This panel closes the left flank of a quadcopter's electronics bay and carries its lights. In mm: x outward from the centre line, y toward the tail, z up.

- Top plate's underside at z = 39, with slots at (16.4, -45), (16.4, 3.8), (16.4, 51.8) and (14, 79). Middle plate's top at z = 14, slots at (19.7, -22) and (19.7, 28). Floor's top at z = 5, slot at (13.5, 81.3). All slots run along y, 2.2 wide and 6 long between their round ends, the floor's 2.8.
- A metal nose face at x = 16.5 has an M2 thread at y = -69.5, z = 21.
- Light boards 8 wide and 0.8 thick: one 42 long at y = 1.3, z = 20.5; one 18 long at y = 59, z = 26.4. Both shine outward through thin films.
- With their wiring, the speed controller reaches x = 22 and the flight controller x = 20 at z = 30.
- Two 25 mm battery straps pass under the top plate, near y = 4 and 52.
- A USB-C plug enters at y = -45.3, z = 26.3.
- Arms leave between z = 5 and 11. From y = -53.4 to 46.5 the middle plate juts out over them, past the panel.

1,500 a year, outdoors, visible.

Many small features in one tough, visible shell call for injection-moulded polycarbonate, with a 2 mm wall and sloping edges for release.

The plain face at x = 21 would put the long light board in the speed controller's way. So the panel swells to x = 25.5 there, and the board's back lies at x = 23, 1 mm clear. Four posts locate each board. Outside, each window has a film seat 0.7 mm deep. Beside the flight controller a hollow thins the wall from inside. With its floor at x = 20 the controller would touch it, so the floor lies at x = 20.5, 0.5 mm clear. The plain face would leave only 0.5 mm of wall there, so a low swelling brings the face out to x = 21.5 and keeps 1 mm.

The plates' slots do most of the fastening: seven tabs, 1.9 mm thick, leave one M2 screw at the nose, on a boss that reaches the metal face.

Each strap has a slot 2.2 mm high. The bar above it is 3.5 mm wide at the front strap and 3.8 mm at the rear one, bears on the top plate and has a tab at its middle, because a thin edge alone would bow inward under a tight strap.

The port is a 12.6 x 7.2 mm recess that takes the plug's grip, with a 9.8 x 4 mm opening in its floor. The lower edge steps up over the arms.

The model, in CadQuery:

```python
"""Left side panel."""

import math
import cadquery as cq

SOLE = 5
ARM_T = 6
MIDDLE_T = 3
BAY_H = 25
Z_ARM = SOLE
Z_MIDDLE = Z_ARM + ARM_T
Z_DECK = Z_MIDDLE + MIDDLE_T
Z_TOP = Z_DECK + BAY_H
M2_CLEAR = 2.2
DRAFT = 1
STACK_Y = 3
TOP_TABS = [(16.4, -45, 6), (16.4, 3.8, 6), (16.4, 51.8, 6), (14, 79, 6)]
DECK_TABS = [(19.7, -22, 6), (19.7, 28, 6)]
FLOOR_TABS = [(13.5, 81.3, 2.8)]
TAB_T = 1.9
TAB_REACH = 1.7
TAB_ROOT = 1.45
CHEEK_FIELD = 16.5
PANEL_SCREW = (-69.5, 21)
PANEL_X, PANEL_RELIEF = 21, 0.8
PANEL_WALL = 2
PANEL_END, PANEL_KNEE, PANEL_END_X = 89, 75, 17
PANEL_EAR = [(-82.5, 34.5), (-79.5, Z_TOP)]
PANEL_EDGE = [(PANEL_END, Z_TOP), (PANEL_END, Z_ARM), (69, Z_ARM), (67.5, Z_MIDDLE), (47, Z_MIDDLE), (47, Z_DECK),
              (45, Z_DECK), (43, 17), (36, 17), (34, Z_DECK), (-36, Z_DECK), (-38.5, 17), (-46, 17), (-48.5, Z_DECK),
              (-53.8, Z_DECK), (-53.8, Z_ARM), (-77, Z_ARM), (-77.5, 10.5), (-88.5, 22.5), (-79.5, 32)]
PANEL_RIM = [(16.7, -100), (16.7, -64), (18.7, -60), (18.7, PANEL_KNEE), (14.7, PANEL_END), (14.7, 100)]  # x, y of its back
PANEL_PROW, PANEL_CREASE_Y, PANEL_PROW_SLOPE = (-82, 22.5), -67.5, 0.25
PANEL_FIELD = [(-66, 35.3), (-26, 35.3), (-15, 24), (-15, 19), (-52, 19), (-57, 15), (-71.5, 15), (-77.5, 22.5)]
PANEL_BULGES = [  # crest outline, its x, and how far the flanks spread for each mm of depth
    ([(-25, 20.5), (-20, 26.7), (28, 26.7), (33.5, 20.5), (25, 11), (-17, 11)], 25.5, 0.73),
    ([(-46.5, 20), (-20, 20), (-20, 9), (-50.5, 9), (-50.5, 15.5)], 24.7, 0.55),
    ([(26, 20), (40, 20), (48, 12), (26, 12)], 23, 0.6),
    ([(44, 26.4), (49.5, 33), (68.5, 33), (74, 26.4), (68.5, 19.8), (49.5, 19.8)], 23.2, 0.55),
    ([(-78, 20.5), (-71.5, 14.2), (-57.5, 14.2), (-51, 20.5), (-46, 20.5), (-46, 0), (-78, 0)], 22.2, 0.5),
    ([(-18.5, 26), (-18.5, 33.5), (24.5, 33.5), (24.5, 26)], 21.5, 0.75)]  # keeps 1 mm of wall outside the stack relief
SILL_START, SILL = 41, [(-0.5, 12), (1.1, 13.5), (1.1, 17.3), (-0.5, 18.8)]  # y; its section: proud of the flank, z
LIGHT_RECESS = [(-22.8, 20.5), (-18.8, 25.2), (27, 25.2), (31.2, 20.5), (27, 15.8), (-18.8, 15.8)]
LIGHT_WINDOW = [*LIGHT_RECESS[:2], (23, LIGHT_RECESS[1][1]), (23, LIGHT_RECESS[-1][1]), LIGHT_RECESS[-1]]
VENT = [(24.3, 16.6), (26.7, 16.6), (30, 20.5), (26.7, 24.4), (24.3, 24.4)]
STACK_RELIEF, STACK_RELIEF_X = (42, 6, 30), 20.5  # length, height, z: the wall is thinned, 0.5 clear of a 40 wide flight controller
BADGE_AT, BADGE_WINDOW = (59, 26.4), (14, 9)
FILM_SEAT = 0.7
FILM_LEDGE = 1.3
FILM_PLAY = 0.45
BADGE_CHEVRON = [(7.5, 4.8), (11.7, 0), (7.5, -4.8), (5.8, -4.8), (10, 0), (5.8, 4.8)]
TAIL_GROOVE = (10, 27, 2.6, 16.6)  # along the slant, z, width, height
STRAP_SLOTS, STRAP_Z = [(-16, 23.5), (34.5, 69)], (35.2, 37.4)  # for 20 to 25 mm straps
STRAP_FIELD, STRAP_RELIEF = [(-20.5, 39.5), (29.5, 39.5), (24, 34), (-16, 34)], 0.3
SHELF_X = 17.2  # the bar over each slot runs in so far under the top plate
PORT_AT, PORT_RECESS, PORT_SLOT, PORT_X = (-45.3, 26.3), (12.6, 7.2), (9.8, 4), 18.3  # takes a USB-C plug; on the right panel the recess is blind
PANEL_SCREW_X = 19.4
LIGHT_W, LIGHT_T, LIGHT_PLAY, CRADLE = 8, 0.8, 0.25, (4, 3.4)  # boards behind the windows, and the posts at their corners
STRIP_AT = (1.3, 20.5)
STRIP_L = 42
STRIP_X = 23  # its back: 46 between the left and right panels' boards, for a 44 wide speed controller
BADGE_L = 18
BADGE_X = 20.4


def yz(x):
    return cq.Plane.named("YZ", (x, 0, 0))


def xz(y):
    return cq.Plane.named("XZ", (0, y, 0))


def offset(plane, by):
    return cq.Plane(plane.origin + plane.zDir * by, plane.xDir, plane.zDir)


def anticlockwise(corners):
    area = sum(a[0] * b[1] - b[0] * a[1] for a, b in zip(corners, [*corners[1:], corners[0]]))
    return list(corners if area > 0 else corners[::-1])


def grown(corners, by):
    """The outline with each side moved outward by so much."""
    corners, out = anticlockwise(corners), []
    for before, at, after in zip([corners[-1], *corners], corners, [*corners[1:], corners[0]]):
        a, b = ((cq.Vector(*q[:2]) - cq.Vector(*p[:2])).normalized() for p, q in ((before, at), (at, after)))
        shift = (a + b).cross(cq.Vector(0, 0, 1)) * (by / (1 + a.dot(b)))
        out.append((at[0] + shift.x, at[1] + shift.y, *[r + math.copysign(1, a.cross(b).z) * by for r in at[2:]]))
    return out


def profile(corners, plane):
    """A wire through corners (u, v) or (u, v, radius)."""
    corners = anticlockwise(corners)
    wire = cq.Wire.makePolygon([cq.Vector(*c[:2]) for c in corners], close=True)
    for radius in sorted({c[2] for c in corners if len(c) > 2}):
        places = [c[:2] for c in corners if c[2:] == (radius,)]
        wire = wire.fillet2D(radius, [v for v in wire.Vertices() if any(math.dist((v.X, v.Y), p) < 1e-4 for p in places)])
    return wire.moved(plane.location)


def prism(corners, plane, length, both=False):
    return cq.Workplane(plane).add(profile(corners, plane)).toPending().extrude(length, both=both)


def drafted(corners, plane, length, angle=DRAFT):
    """A prism that narrows by angle on its way from plane."""
    end = grown(corners, -abs(length) * math.tan(math.radians(angle)))
    return cq.Solid.makeLoft([profile(corners, plane), profile(end, offset(plane, length))], True)


def oblong(at, width, length, radius=None):
    corner = (radius,) if radius else ()
    return [(at[0] + i * width / 2, at[1] + k * length / 2, *corner) for i, k in ((-1, -1), (1, -1), (1, 1), (-1, 1))]


def lozenge(at, width, length):
    """A six-sided window, pointed along its longer size."""
    point = 0.45 * min(width, length)
    w, l = width / 2, length / 2
    half = [(0, -l), (w, point - l), (w, l - point)] if length > width else [(point - w, -l), (w - point, -l), (w, 0)]
    return [(at[0] + s * u, at[1] + s * v) for s in (1, -1) for u, v in half]


PANEL_SLANT = cq.Plane(origin=(PANEL_X, PANEL_KNEE, 0), xDir=(PANEL_END_X - PANEL_X, PANEL_END - PANEL_KNEE, 0),
                       normal=(PANEL_END - PANEL_KNEE, PANEL_X - PANEL_END_X, 0))
WINDOWS = [(LIGHT_WINDOW, PANEL_BULGES[0][1]), (lozenge(BADGE_AT, *BADGE_WINDOW), PANEL_BULGES[3][1])]  # outline, x of the face round it
LIGHTS = [(STRIP_AT, STRIP_L, STRIP_X), (BADGE_AT, BADGE_L, BADGE_X)]  # behind each window: middle and length of the board, x of its back
PANEL_TABS = [(TOP_TABS, Z_TOP, 1), (DECK_TABS, Z_DECK, -1), (FLOOR_TABS, Z_ARM, -1)]  # the plate's face, and the way they point


def flank(y):
    """x of the panel's plain outer face."""
    return PANEL_X + max(y - PANEL_KNEE, 0) * (PANEL_END_X - PANEL_X) / (PANEL_END - PANEL_KNEE)


def behind_rim():
    """What lies inboard of the panel's rim."""
    return prism([*PANEL_RIM, (-30, 100), (-30, -100)], cq.Plane.named("XY", (0, 0, -30)), 100)


def beyond(plane):
    """A block that covers all of the panel outside plane."""
    return cq.Workplane(plane).rect(500, 500).extrude(100)


def panel_body(depth):
    """The solid behind the panel's outer faces, or behind faces that lie so much deeper."""
    edge = PANEL_EDGE + ([(-73, Z_TOP)] if depth else PANEL_EAR)
    body = prism(oblong((0, 22), 200, 60), yz(10), PANEL_X - depth - 10)
    body = body.cut(beyond(offset(PANEL_SLANT, -depth)))
    if not depth:
        body = body.cut(drafted(PANEL_FIELD, yz(PANEL_X), -PANEL_RELIEF, 30))
    for crest, x, spread in PANEL_BULGES:
        height, crest = x - PANEL_X + 1, grown(crest, -depth * (math.hypot(1, spread) - spread))
        foot = profile(grown(crest, spread * height), yz(x - depth - height))
        body = body.union(cq.Solid.makeLoft([profile(crest, yz(x - depth)), foot], True))
    if not depth:  # the sill runs on round the tail
        sections = [profile([(flank(y) + x, z) for x, z in SILL], xz(y)) for y in (SILL_START, PANEL_KNEE, PANEL_END + 1)]
        body = body.union(cq.Solid.makeLoft(sections, True))
    for z in (Z_TOP, Z_ARM):
        lean = (PANEL_CREASE_Y - PANEL_PROW[0]) / (z - PANEL_PROW[1])
        facet = cq.Plane(origin=(PANEL_X, *PANEL_PROW), normal=(1, -PANEL_PROW_SLOPE, PANEL_PROW_SLOPE * lean))
        body = body.cut(beyond(offset(facet, -depth)))
    return body.intersect(cq.Workplane(obj=drafted(grown(edge, -0.8 * depth), yz(14), 13)))


def stack_relief(x):
    """The hollow beside the flight controller, whose floor lies at x."""
    length, height, z = STACK_RELIEF
    return drafted(oblong((STACK_Y, z), length, height), yz(x), -2, -25)


def tab_section(x, y, z, way):
    """A tab (x, z) that stands in a slot of the plate whose face is at z; one that lies inboard of the wall stands on an arm."""
    inner, outer, root = x - TAB_T / 2, x + TAB_T / 2, flank(y) - 1.2
    foot = [(outer, -0.01), (root, -0.05), (root, -TAB_ROOT - 0.1)] if outer < root else [(outer, -TAB_ROOT)]
    return [(u, z + way * v) for u, v in [(inner, -TAB_ROOT), (inner, TAB_REACH), (outer, TAB_REACH), *foot]]


inner = PANEL_X - PANEL_WALL
panel = panel_body(0).cut(behind_rim()).cut(panel_body(PANEL_WALL)).cut(stack_relief(STACK_RELIEF_X))

# a light board lies in four corner posts behind each window
for (_, x), (at, length, back) in zip(WINDOWS, LIGHTS):
    board, root = oblong(at, length, LIGHT_W), x - PANEL_WALL + 0.1
    for corner in board:
        panel = panel.union(drafted(oblong(corner, *CRADLE), yz(root), back - root))
    panel = panel.cut(prism(grown(board, LIGHT_PLAY), yz(back), LIGHT_T))

# seats of the films that the lights shine through, and the reliefs beside them
for seat, (edge, x) in zip((LIGHT_RECESS, WINDOWS[1][0]), WINDOWS):
    panel = panel.cut(drafted(seat, yz(x), -FILM_SEAT, 15))
    panel = panel.cut(prism(grown(edge, -FILM_LEDGE - FILM_PLAY), yz(x), -2 * PANEL_WALL))
panel = panel.cut(prism(VENT, yz(WINDOWS[0][1]), -2 * PANEL_WALL))
for way in (1, -1):
    chevron = [(BADGE_AT[0] + way * u, BADGE_AT[1] + v) for u, v in BADGE_CHEVRON]
    panel = panel.cut(drafted(chevron, yz(WINDOWS[1][1]), -0.6, 10))
panel = panel.cut(drafted(oblong(TAIL_GROOVE[:2], *TAIL_GROOVE[2:]), PANEL_SLANT, -PANEL_RELIEF, 25))

# strap slots, each under a bar that lies against the top plate
panel = panel.cut(drafted(STRAP_FIELD, yz(PANEL_X), -STRAP_RELIEF, 30))
for start, end in STRAP_SLOTS:
    slot = [(start - 0.7, STRAP_Z[1], 0.5), (end + 0.7, STRAP_Z[1], 0.5), (end - 2, STRAP_Z[0], 1), (start + 2, STRAP_Z[0], 1)]
    panel = panel.cut(prism(slot, yz(inner - 1), PANEL_WALL + 2))
first, last = STRAP_SLOTS[0][0] - 3, STRAP_SLOTS[-1][1] + 3
shelf = oblong(((first + last) / 2, Z_TOP - 0.15 - TAB_ROOT / 2), last - first, TAB_ROOT)
panel = panel.union(drafted(shelf, yz(inner + 0.8), SHELF_X - inner - 0.8))

# port
panel = panel.union(drafted(grown(oblong(PORT_AT, *PORT_RECESS, 1), 1.3), yz(inner + 0.5), PORT_X - inner - 1.7))
panel = panel.cut(drafted(oblong(PORT_AT, *PORT_RECESS, 1), yz(PORT_X), 4, -3))
panel = panel.cut(prism(oblong(PORT_AT, *PORT_SLOT, 1.2), yz(PORT_X), -2))

# screw boss
boss_h = inner + 0.5 - CHEEK_FIELD
panel = panel.union(cq.Solid.makeCone(3.2, 3.2 - boss_h * math.tan(math.radians(DRAFT)), boss_h,
                                      cq.Vector(inner + 0.5, *PANEL_SCREW), cq.Vector(-1, 0, 0)))
head_x = PANEL_X + 2  # clear of the bulge beside the screw
panel = (
    panel.copyWorkplane(cq.Workplane("YZ", origin=(head_x, 0, 0)))
    .pushPoints([PANEL_SCREW])
    .cboreHole(M2_CLEAR, 2 * 2.1, head_x - PANEL_SCREW_X)
)

for tabs, z, way in PANEL_TABS:
    for x, y, length in tabs:
        panel = panel.union(prism(tab_section(x, y, z, way), xz(y), length / 2, both=True))

result = panel
```
